- The part spreads the pressure of two screw heads over a carbon propeller's hub.
- Heights count from the motor's seat, z = 0.
- Propeller hub: 23 mm across, z = 0 to 3.5.
- Motor shaft: 4 mm, on the axis, ending at z = 5.5. It should not stand proud.
- Two M3 button-head screws, 6 mm either side of the axis, with heads 5.7 mm across. They thread into the seat.
- Load: 24 N of thrust and 0.55 N m of torque at up to 6500 rpm, so balance counts.
- Open to sun and rain.
- 1,600 a year.

Balance at 6500 rpm asks for a round part that centres on the shaft, so I turn it from aluminium bar and ream the bore to 4.02 mm in the same chucking. Two 3.3 mm holes at 12 mm follow in a jig. Bare aluminium corrodes where rain wets it against carbon, so the plate is then painted white on both faces and its edge, with the bore plugged to keep its 4.02 mm.

The thickness is 2 mm, which brings the top face level with the shaft's end at z = 5.5. The screw heads reach 8.85 mm from the axis. A 19 mm disc with a 0.5 mm chamfer keeps its top flat out to 9 mm, so both heads bear fully, and the plate still lies inside the hub's edge.

The model, in build123d:

```python
"""Propeller plate. Its underside is at z = 0 here, which is z = 3.5 over the motor's seat."""

from build123d import *

PROP_PITCH_HOLES = 12
PROP_HOLE = 3.3
PILOT_HOLE = 4.02
PROP_HOLES = [(x * PROP_PITCH_HOLES / 2, 0) for x in (-1, 1)]
PROP_PLATE_D, PROP_PLATE_T, PROP_PLATE_EDGE = 19, 2, 0.5
UP = (Align.CENTER, Align.CENTER, Align.MIN)

with BuildPart() as plate:
    Cylinder(PROP_PLATE_D / 2, PROP_PLATE_T, align=UP)
    chamfer(plate.edges().group_by(Axis.Z)[-1], PROP_PLATE_EDGE)
    Cylinder(PILOT_HOLE / 2, 3 * PROP_PLATE_T, mode=Mode.SUBTRACT)
    with Locations(*PROP_HOLES):
        Cylinder(PROP_HOLE / 2, 3 * PROP_PLATE_T, mode=Mode.SUBTRACT)

result = plate.part
```
